Where a robot's forearm turns on its elbow, a fixed steel tube full of cables ends inside the turning hub. This part steadies the tube's end and leads four cables, 5.5 to 6.5 mm thick, out into the forearm, where they bend and twist. All depths count from the reducer's front face, which has a 29 mm bore and closes the hub's rear. The hub has a recess 34 mm across and 2 mm deep, then a 28 mm bore to its front at 14 mm. The tube, 22 mm outside and 20 mm inside, comes in from the reducer and ends at 8 mm. The hub swings 175° each way at up to 222°/s round the tube; the load is a few newtons, and nobody can oil it. 300 are needed yearly.

The rubbing is gentle: 222°/s at an 11 mm radius is 43 mm/s, under a few newtons. Acetal runs dry on steel at that and is kind to cable jackets, so I turn the bush from bar.

A flange 33.5 mm across and 1.9 mm thick lies in the hub's recess. The reducer's face shuts it in, so it needs no screw or glue. The body is 27.9 mm across and ends flush with the hub at 14 mm. Inside, a tapered mouth leads the tube into a 22.3 mm bore, 0.3 mm over its size. The bore ends in a shoulder at 9.5 mm, which leaves the tube 1.5 mm of end room.

Past the shoulder the way narrows to 19.5 mm. That is less than the tube's own bore, so the cables don't bear on its cut rim. The front edge is belled to a 3.5 mm radius, where the cables bend out into the forearm.

The model, in CadQuery:

```python
"""Guide bush."""

import cadquery as cq

HUB_T = 12
HUB_PILOT_T = 4
GUIDE_D = 22
BUSH_D, BUSH_FLANGE, BUSH_FLANGE_T, BUSH_WAY, BUSH_BELL, BUSH_PLAY = 28, 34, 2, 19.5, 3.5, 0.3  # the fixed tube's front end stands in this belled bush, which turns with the hub
BUSH_LONG = HUB_T + HUB_PILOT_T - 2
BUSH_SEAT = BUSH_LONG - BUSH_BELL - 1
BUSH_OUTSIDE = [(BUSH_FLANGE - 0.5, 0), (BUSH_FLANGE - 0.5, BUSH_FLANGE_T - 0.1), (BUSH_D - 0.1, BUSH_FLANGE_T - 0.1), (BUSH_D - 0.1, BUSH_LONG)]
BUSH_INSIDE = [(GUIDE_D + 3, 0), (GUIDE_D + BUSH_PLAY, 1.5), (GUIDE_D + BUSH_PLAY, BUSH_SEAT), (BUSH_WAY, BUSH_SEAT)]

bush = (
    cq.Workplane("XZ")
    .polyline([(d / 2, z) for d, z in [*BUSH_OUTSIDE, (BUSH_WAY, BUSH_LONG), *reversed(BUSH_INSIDE)]])
    .close()
    .revolve(360, (0, 0, 0), (0, 1, 0))
    .faces(">Z")
    .edges(cq.selectors.RadiusNthSelector(0))
    .fillet(BUSH_BELL)
)

result = bush
```
